- Stiffens a 6 mm steel table top where a turntable stands on it.
- The top spans an opening 490 mm wide between frame rails. The turntable's axis stands 35 mm from mid-span.
- Two of these parts run along the span under the top, their centrelines 85 mm to either side of that axis. They are fixed to the top for good.
- Between them hangs a gearbox 80 mm across, which is fitted from below with its motor.
- The top is lowered onto the frame from above with the stiffeners already on it.
- Load: turntable, chuck and workpiece weigh about 35 kg, so each part takes 170 N there. Sag should stay below 0.1 mm.
- 300 needed each year.

On its own the 6 mm top, taken as a strip 550 mm wide, would sag about 0.4 mm under 340 N. It needs depth below it, and a closed tube gives that for little weight.

A 40 × 40 × 1.5 mm tube in S235 has a second moment of about 55,000 mm⁴. With 170 N taken at the middle of 490 mm, the worst place, it bends 170 × 490³ / (48 × 206,000 × 55,000) = 0.037 mm. The top adds some stiffness of its own.

The length is 480 mm. That leaves 5 mm at each end, so the ribs pass between the rails as the top comes down. The top itself bridges those last 5 mm.

At 85 mm from the axis, the inner faces stand 130 mm apart and the 80 mm gearbox passes freely. The tube is sawn square, has no holes, and is stitch welded along its upper wall.

The model, in FreeCAD:

```python
"""Table rib."""

import FreeCAD as App
import Part
from FreeCAD import Vector

TUBE, TUBE_WALL, TUBE_R = 40, 1.5, 2.5
RIB_L = 480


def rounded_bar(length, width, r):
    """Square bar along x with rounded long edges, its middle at the origin."""
    bar = Part.makeBox(length, width, width, Vector(-length / 2, -width / 2, -width / 2))
    long_edges = [e for e in bar.Edges if abs(e.CenterOfMass.x) < 0.001]
    return bar.makeFillet(r, long_edges)


def frame_tube(length):
    """Square tube along x, its middle at the origin."""
    outer = rounded_bar(length, TUBE, TUBE_R)
    inner = rounded_bar(length, TUBE - 2 * TUBE_WALL, TUBE_R - TUBE_WALL)
    return outer.cut(inner)


result = frame_tube(RIB_L)
Part.show(result)
```
